A servo motor hangs shaft-down in a robot's turret and turns the whole arm through this small gear. The shaft is 19 mm thick and 41 mm long from its shoulder, with a 6 mm key and an M6 thread in its end. The mating gear has 72 teeth of module 2 and lies 94 mm away; its face runs from 23 to 41 mm beyond the shoulder. Motor and gear are lowered together through an as-cast hole of 51 mm. Torque peaks at 19 N m and reverses, at up to 3,400 rpm, in grease. Play at the pitch circle may be 0.05 mm for the pair, half from this side. We build 400 robots a year, with one in each.

The distance of 94 mm fixes 22 teeth. Their tip circle of 48 mm passes the cast hole with 1.5 mm all round. The tooth force is 19 / 0.022 = 860 N, light for module 2, but the teeth reverse all day, so I use 16MnCr5: turned, broached, hobbed and case-hardened. The bore is ground next, and a gear shop then grinds the flanks true to it. Each tooth is 0.025 mm thin for play.

The teeth are 21 mm long, from 20.5 to 41.5 mm, and overlap the mating face at both ends. Behind them a 32 mm hub runs back to the shaft's shoulder. The keyway goes right through, for the broach; the key's flank carries 2,000 N on 2.5 × 39 mm, about 20 MPa. The whole is 41.5 mm long, 0.5 more than the shaft, so an end screw clamps the gear and not the shaft's end.

CAD program (build123d, mm):

```python
"""J1 pinion."""

import math
from collections import namedtuple
from build123d import *

KEYS = {10: (3, 1.4), 14: (5, 2.3), 19: (6, 2.8), 22: (6, 2.8), 45: (6, 2)}  # DIN 6885: shaft, key width, depth in the hub; the hollow 45 takes a small key


def up(z, x=0, y=0):
    return Plane((x, y, z), (1, 0, 0), (0, 0, 1))


def polar(r, angle, at=(0, 0)):
    return (at[0] + r * math.cos(math.radians(angle)), at[1] + r * math.sin(math.radians(angle)))


def grid(dx, dy, at=(0, 0)):
    return [(at[0] + i * dx / 2, at[1] + j * dy / 2) for i, j in ((1, 1), (-1, 1), (-1, -1), (1, -1))]


def outline(corners):
    """A face through corners (x, y), or (x, y, radius) where they are rounded."""
    turns = []
    for a, b, c in zip(corners[-1:] + corners[:-1], corners, corners[1:] + corners[:1]):
        p, r = Vector(b[:2]), b[2] if len(b) > 2 else 0
        u, v = (Vector(a[:2]) - p).normalized(), (Vector(c[:2]) - p).normalized()
        half = math.radians(u.get_angle(v)) / 2
        turns.append((p + u * (r / math.tan(half)), p + (u + v).normalized() * (r / math.sin(half) - r), p + v * (r / math.tan(half))) if r else (p,))
    edges = []
    for turn, following in zip(turns, turns[1:] + turns[:1]):
        if len(turn) > 1:
            edges.append(Edge.make_three_point_arc(*turn))
        if (following[0] - turn[-1]).length > 1e-6:
            edges.append(Edge.make_line(turn[-1], following[0]))
    face = Face(Wire(edges))
    return face if face.normal_at().Z > 0 else -face


def oblong(dx, dy, r, at=(0, 0)):
    return outline([(*p, r) for p in grid(dx, dy, at)])


def turned(profile, at=Plane.XY, mode=Mode.ADD):
    """Revolves corners (radius, height) about the normal of a plane."""
    revolve(Plane(at.origin, at.x_dir, -at.y_dir) * outline(profile), Axis(at.origin, at.z_dir), mode=mode)


def prism(face, at, height, mode=Mode.ADD):
    extrude(at * face, height, dir=at.z_dir, mode=mode)


def keyway(d, low, high):
    width, depth = KEYS[d]
    prism(oblong(d / 2 + depth, width, 0, ((d / 2 + depth) / 2, 0)), up(low), high - low, Mode.SUBTRACT)


Servo = namedtuple("Servo", "frame flange stator brake encoder pilot spigot pcd screw shaft shoulder end tap")
SERVO_2000 = Servo(110, 12, 102, 33, 30, 95, 5, 130, 8, 19, 6, 47, 6)
J1_MODULE, J1_PINION, J1_WHEEL = 2, 22, 72
GEAR_BACKLASH = 0.025  # off the teeth of each gear, at the pitch circle: together 0.05 mm for the pair


def gear_gaps(module, teeth):
    """A disc less an involute gear of 20 degrees, with a tooth on +X."""
    pitch, angle = module * teeth / 2, math.radians(20)
    base, root, tip = pitch * math.cos(angle), pitch - 1.25 * module, pitch + module + 0.2

    def half(r):
        a = math.acos(min(base / r, 1))
        return math.degrees((math.pi * module / 2 - GEAR_BACKLASH) / (2 * pitch) + math.tan(angle) - angle - math.tan(a) + a)

    start, edges = max(base, root), []
    radii = [start + (tip - start) * (k / 5) ** 1.5 for k in range(6)]
    for a in (360 * k / teeth for k in range(teeth)):
        for side in (-1, 1):
            edges.append(Edge.make_spline([Vector(polar(r, a + side * half(r))) for r in radii]))
            if start > root:
                edges.append(Edge.make_line(polar(root, a + side * half(start)), polar(start, a + side * half(start))))
        edges.append(Edge.make_three_point_arc(*(polar(tip, a + side * half(tip)) for side in (-1, 0, 1))))
        edges.append(Edge.make_three_point_arc(polar(root, a + half(start)), polar(root, a + 180 / teeth), polar(root, a + 360 / teeth - half(start))))
    return Face(Wire.make_circle(tip + 2), [Wire(edges)])


WHEEL_TIP, PINION_TIP = (J1_MODULE * (teeth + 2) / 2 for teeth in (J1_WHEEL, J1_PINION))
PINION_LENGTH, PINION_TEETH = SERVO_2000.end - SERVO_2000.shoulder + 0.5, 21
PINION = [(9.5, 0.5), (10, 0), (15.5, 0), (16, 0.5), (16, PINION_LENGTH - PINION_TEETH, 1), (PINION_TIP - 1, PINION_LENGTH - PINION_TEETH), (PINION_TIP, PINION_LENGTH - PINION_TEETH + 1),
          (PINION_TIP, PINION_LENGTH - 1), (PINION_TIP - 1, PINION_LENGTH), (9.5, PINION_LENGTH)]

with BuildPart() as pinion:
    turned(PINION)
    prism(gear_gaps(J1_MODULE, J1_PINION), up(PINION_LENGTH - PINION_TEETH), PINION_TEETH, Mode.SUBTRACT)
    keyway(SERVO_2000.shaft, 0, PINION_LENGTH)

result = pinion.part
```
